- Where: on a hatch at the foot of a robot arm, over the seven buttons that free its brakes.
- A tool or plate leaned on the hatch must not press them; a gloved finger must.
- Buttons, from the middle of their group: six at x = -12, 12 and 36, y = 9 and -9; one at x = -36, y = 0. Each sits in a 13 mm hole and ends 1 mm below the hatch's face.
- A 1 mm rubber sheet lies over them and has to be held down all round, to keep water out.
- Threads in the hatch: two M4, at x = 52 and -52.
- Other screw heads, 10.5 across, stand at (±66, ±30) and (0, ±49).
- 300 a year, painted.

A flat frame does both jobs: it stands proud round the buttons and, with eight screws, clamps the rubber. Laser-cut 3 mm mild steel needs no tool and no bend.

- The window is 90 x 36 mm. The button holes reach 42.5 and 15.5 from the middle, so about 2.5 stays free all round for the rubber to give.
- With the buttons below the hatch's face, anything flat rests on the frame, 3 mm above the rubber.
- Outside it is 116 x 60. That leaves a rim of 12 along the sides and 13 at the ends, where the eight M4 screws pass through 4.5 mm holes with at least 3.75 mm round them, and keeps clear of the hatch's own screws.
- Two screws, one at each end, are not enough: the frame then doesn't hold the rubber down along its sides, and water can get in. To squeeze the rubber by 0.2 mm takes about 0.8 N/mm2, or 9.6 N on each mm of a 12 mm side. Over the window's 90 mm the steel would then bow 0.29 mm, even with its ends held stiffly.
- So six more stand in the corners and in the middle of each side: at x = -52, 0 and 52, y = 24 and -24. The longest span is then 52 mm and bows about 0.07 mm, even if the frame can tilt at its corner screws, so the rubber stays squeezed all round.
- The hatch's designer is asked for six more M4 threads, at those points, and the rubber's designer for a sheet of 116 x 60 with the frame's eight 4.5 mm holes.

CAD program (CadQuery, mm):

```python
"""Button guard."""

import cadquery as cq

CLEARANCE = {3: 3.4, 4: 4.5, 5: 5.5, 6: 6.6, 8: 9, 10: 11, 12: 13.5, 16: 17.5, 20: 24}


def slab(width, height, corner, thick):
    return cq.Workplane("XY").rect(width, height).extrude(thick).edges("|Z").fillet(corner)


SHEET = 3
GUARD = (116, 60, 6)
GUARD_POINTS = [(-52, 0), (52, 0), *[(x, y) for x in (-52, 0, 52) for y in (-24, 24)]]  # close enough to squeeze the rubber all round


def make_button_guard():
    """A frame round the brake buttons, so that nothing flat can press them."""
    return (
        slab(*GUARD, SHEET)
        .cut(slab(90, 36, 6, SHEET))
        .cut(cq.Workplane("XY").pushPoints(GUARD_POINTS).circle(CLEARANCE[4] / 2).extrude(SHEET))
    )


result = make_button_guard()
```
